Central body of a small compressed-air filter-regulator: 1 MPa, proof 1.5 MPa, damp air, 200,000 a year. Heights count from the port axis.

- Pipes: 1/4-18 NPT, faces 20.5 mm either side of the vertical axis. Claws 14.2 mm tall, with 35° wedge faces, pull either end against a seal; they reach in to 9.9 mm from the port axis, front and back.
- Gauge: 1/8-27 NPT, in front, reading the outlet.
- Below: bowl, M35 × 1.5, rim landing at −12. Filter carrier, M14 × 1, shoulder also at −12. Raw air goes down into the bowl; clean air returns through the carrier.
- Valve: 3 mm stem, 7.6 mm poppet with a 45° cone, closing upwards at −4.5.
- Above: diaphragm 26.9 mm across, underside at +11.8. A 28.3 mm ring over its rim must land at +13.3. Bonnet, M30 × 1.5, reaches down to +15.8. The diaphragm's 13 mm hub must stop at +9.
- Panel: may lie on the body's top, at +23, held by a nut on the bonnet. Its locating tab drops into a notch 6 mm wide and 2.3 mm deep, in front or behind, from 17.5 mm off the vertical axis outwards.

Taper threads and proof pressure call for metal, and the volume pays for a die, so this is an aluminium die casting with machined seats. The port block has 2° of draft, and the wedge recesses open to front and back so that the die halves form them.

The body is 39 mm across, which leaves 2 mm outside the bowl thread. That thread holds 1.5 MPa over the 33.5 mm bore, or 1,320 N. Five cored pockets from below thin the heavy metal round the valve.

A 4.6 × 12.6 mm window drops inlet air into the bowl. Clean air rises to a 6 mm seat with a 45° edge to match the poppet, and leaves by a 5.5 mm bore. A 3.2 mm hole guides the stem. A 1.5 mm drilling takes outlet pressure up under the diaphragm.

The diaphragm lies on a ledge at +11.8. The step 1.5 mm above it stops the ring, so the bonnet's torque can't crush the rubber.

CAD program (FreeCAD, mm):

```python
"""Regulator body."""

import math

import FreeCAD as App
import Part
from FreeCAD import Vector

PORT = (13.48, 1.411)  # 1/4-18 NPT to ASME B1.20.1, at the mouth, where its pitch diameter is 12.49
GAUGE_PORT = (10.15, 0.941)  # 1/8-27 NPT, pitch diameter 9.49
NPT_TAPER = 1 / 16
NPT_HEIGHT = 0.7
PANEL = (30, 1.5)  # M30 x 1.5
BOWL_THREAD = (35, 1.5)
HUB_THREAD = (14, 1)
BODY_D = 39
HALF = 20.5
BLOCK_Y, BLOCK_Z, BLOCK_EDGE = 12, 10, 1  # half sizes of the port block, and its chamfer
DRAFT = 2
PORT_DEPTH, PORT_THREAD_L = 12.2, 10  # full thread over L1 + L3
RECESS_X, RECESS_Z, LIP = 15.2, 7.5, 1.5
RECESS_DEPTH, WEDGE = 2.5, 35
BOWL_DRILL, BOWL_TAPPED, BOWL_BORE = 33.5, 8.75, 11
SMALL_HOLE = 1.5  # sensing drilling
REG_TOP, REG_BOTTOM = 23, -23
REG_CEILING = REG_BOTTOM + BOWL_BORE
NOTCH_W, NOTCH_H, NOTCH_Y = 6, 2.3, 17.5
GAUGE_BOSS_D, GAUGE_FACE = 15.5, 20.5
GAUGE_DEPTH, GAUGE_THREAD_L, GAUGE_HOLE = 11, 8.4, 2
HUB_DRILL, HUB_TAPPED = 13, 5.5
SEAT_D, SEAT_Z, SEAT_EDGE, OUTLET_D, GUIDE_D, GUIDE_Z = 6, -4.5, 0.5, 5.5, 3.2, 3.5
CHAMBER_D, FLOOR, LEDGE, STEP_H = 22.6, 9, 11.8, 1.5  # the diaphragm lies on the ledge, the slip ring on the step round it
BONNET_DRILL, BONNET_TAPPED = 28.5, 8.7
SENSE_X = 9.1
REG_POCKETS = [(4.8, 5, (0, 11.8))]  # cored: diameter, top, place
REG_POCKETS += [(d, 4, (side * x, y)) for side in (-1, 1) for d, x, y in ((4.4, 6.2, 10.3), (3.8, 8.1, -9.5))]
WINDOW_X, WINDOW_SIZE = -11, (4.6, 12.6)  # from the inlet down to the bowl
DIAPHRAGM_D = 26.9
UP = Vector(0, 0, 1)
OUTLET, INLET, FRONT = Vector(1, 0, 0), Vector(-1, 0, 0), Vector(0, -1, 0)


def tan(degrees):
    return math.tan(math.radians(degrees))


def rod(d, z0, z1, at=(0, 0), on=UP, taper=0):
    """A round of diameter d at height z0 that runs to z1, narrowing by the taper."""
    start = Vector(at[0], at[1], 0) + on * z0
    length = z1 - z0
    if taper:
        return Part.makeCone(d / 2, d / 2 - length * tan(taper), length, start, on)
    return Part.makeCylinder(d / 2, length, start, on)


def rounded_rectangle(width, height, radius, z):
    x, y = width / 2 - radius, height / 2 - radius
    corners = ((x, y, 0), (-x, y, 90), (-x, -y, 180), (x, -y, 270))
    arcs = [Part.makeCircle(radius, Vector(cx, cy, z), UP, a, a + 90) for cx, cy, a in corners]
    edges = []
    for i, arc in enumerate(arcs):
        edges.append(Part.makeLine(arcs[i - 1].Vertexes[-1].Point, arc.Vertexes[0].Point))
        edges.append(arc)
    return Part.Wire(edges)


def rounded_block(width, height, radius, length, taper):
    """A rounded rectangle raised from the XY plane, narrowing by the taper."""
    inset = length * tan(taper)
    base = rounded_rectangle(width, height, radius, 0)
    top = rounded_rectangle(width - 2 * inset, height - 2 * inset, radius - inset, length)
    return Part.makeLoft([base, top], True, True)


def block_section(chamfer_size):
    """The port block seen along the ports, drafted from the parting plane."""
    edge = BLOCK_Z - BLOCK_Y * tan(DRAFT)
    quarter = [(BLOCK_Y, edge - chamfer_size), (BLOCK_Y - chamfer_size, edge + chamfer_size * tan(DRAFT))]
    half = [*quarter, (0, BLOCK_Z), *[(-y, z) for y, z in quarter[::-1]]]
    outline = half + [(-y, -z) for y, z in half]
    points = [Vector(-HALF, y, z) for y, z in outline]
    return Part.Face(Part.makePolygon(points + points[:1]))


def wedge_recesses():
    """Four recesses, whose outer walls are the wedge faces of the joint."""
    lip, floor = HALF - LIP, BLOCK_Y - RECESS_DEPTH
    plan = [(RECESS_X + 0.2, floor), (lip - RECESS_DEPTH * tan(WEDGE), floor), (lip + tan(WEDGE), BLOCK_Y + 1), (RECESS_X - 0.1, BLOCK_Y + 1)]
    points = [Vector(x, y, -RECESS_Z) for x, y in plan]
    recess = Part.Face(Part.makePolygon(points + points[:1])).extrude(Vector(0, 0, 2 * RECESS_Z))
    pair = [recess, recess.mirror(Vector(0, 0, 0), Vector(1, 0, 0))]
    return pair + [r.mirror(Vector(0, 0, 0), Vector(0, 1, 0)) for r in pair]


def npt_major(size, depth):
    return size[0] - depth * NPT_TAPER


def npt_minor(size, depth):
    return npt_major(size, depth) - 2 * NPT_HEIGHT * size[1]


def npt_port(size, face, length, depth, on):
    thread = Part.makeCone(npt_major(size, length) / 2, size[0] / 2, length, on * (face - length), on)
    hole = rod(npt_minor(size, length), face - depth, face, on=on)
    return [thread, hole]


def ports_and_bowl_seat(bottom):
    cuts = []
    for end in (INLET, OUTLET):
        cuts += npt_port(PORT, HALF, PORT_THREAD_L, PORT_DEPTH, end)
    cuts.append(rod(BOWL_THREAD[0], bottom, bottom + BOWL_TAPPED))
    cuts.append(rod(BOWL_DRILL, bottom, bottom + BOWL_BORE))
    return cuts


def cut_all(shape, cuts):
    for tool in cuts:
        shape = shape.cut(tool)
    return shape.removeSplitter()


def regulator_form():
    """The casting before its bores."""
    form = rod(BODY_D, REG_BOTTOM, REG_TOP)
    form = form.fuse(block_section(BLOCK_EDGE).extrude(Vector(2 * HALF, 0, 0)))
    form = form.fuse(rod(GAUGE_BOSS_D + 2 * 5 * tan(DRAFT), GAUGE_FACE - 5, GAUGE_FACE, on=FRONT, taper=DRAFT))
    form = form.removeSplitter()

    cuts = wedge_recesses()
    for side in (-1, 1):  # notches for a panel's locating tab
        notch = rounded_block(NOTCH_W, 2 * NOTCH_H, 0.8, 3, -5)
        notch.Placement = App.Placement(Vector(0, side * NOTCH_Y, REG_TOP), App.Rotation(Vector(1, 0, 0), -side * 90))
        cuts.append(notch)
    window = rounded_block(*WINDOW_SIZE, 1.5, 10.5, DRAFT)  # inlet window
    cuts.append(window.translated(Vector(WINDOW_X, 0, REG_CEILING - 1)))
    for d, top, at in REG_POCKETS:
        cuts.append(rod(d, REG_CEILING - 1, top, at=at, taper=1.5))
    return cut_all(form, cuts)


bores = ports_and_bowl_seat(REG_BOTTOM)
bores += [
    rod(HUB_THREAD[0], REG_CEILING, REG_CEILING + HUB_TAPPED),
    rod(HUB_DRILL, REG_CEILING, SEAT_Z),
    rod(SEAT_D + 2 * SEAT_EDGE, SEAT_Z, SEAT_Z + SEAT_EDGE, taper=45),  # valve seat
    rod(SEAT_D, SEAT_Z, GUIDE_Z),
    rod(GUIDE_D, GUIDE_Z, FLOOR),
    rod(OUTLET_D, 0, HALF, on=OUTLET),
    rod(PANEL[0], REG_TOP - BONNET_TAPPED, REG_TOP),
    rod(BONNET_DRILL, LEDGE + STEP_H, REG_TOP),
    rod(DIAPHRAGM_D, LEDGE, REG_TOP),
    rod(CHAMBER_D, FLOOR, LEDGE),
    rod(SMALL_HOLE, 0, FLOOR, at=(SENSE_X, 0)),
]
bores += npt_port(GAUGE_PORT, GAUGE_FACE, GAUGE_THREAD_L, GAUGE_DEPTH, FRONT)
bores.append(rod(GAUGE_HOLE, 0, GAUGE_FACE, on=FRONT))

result = cut_all(regulator_form(), bores)
Part.show(result)
```
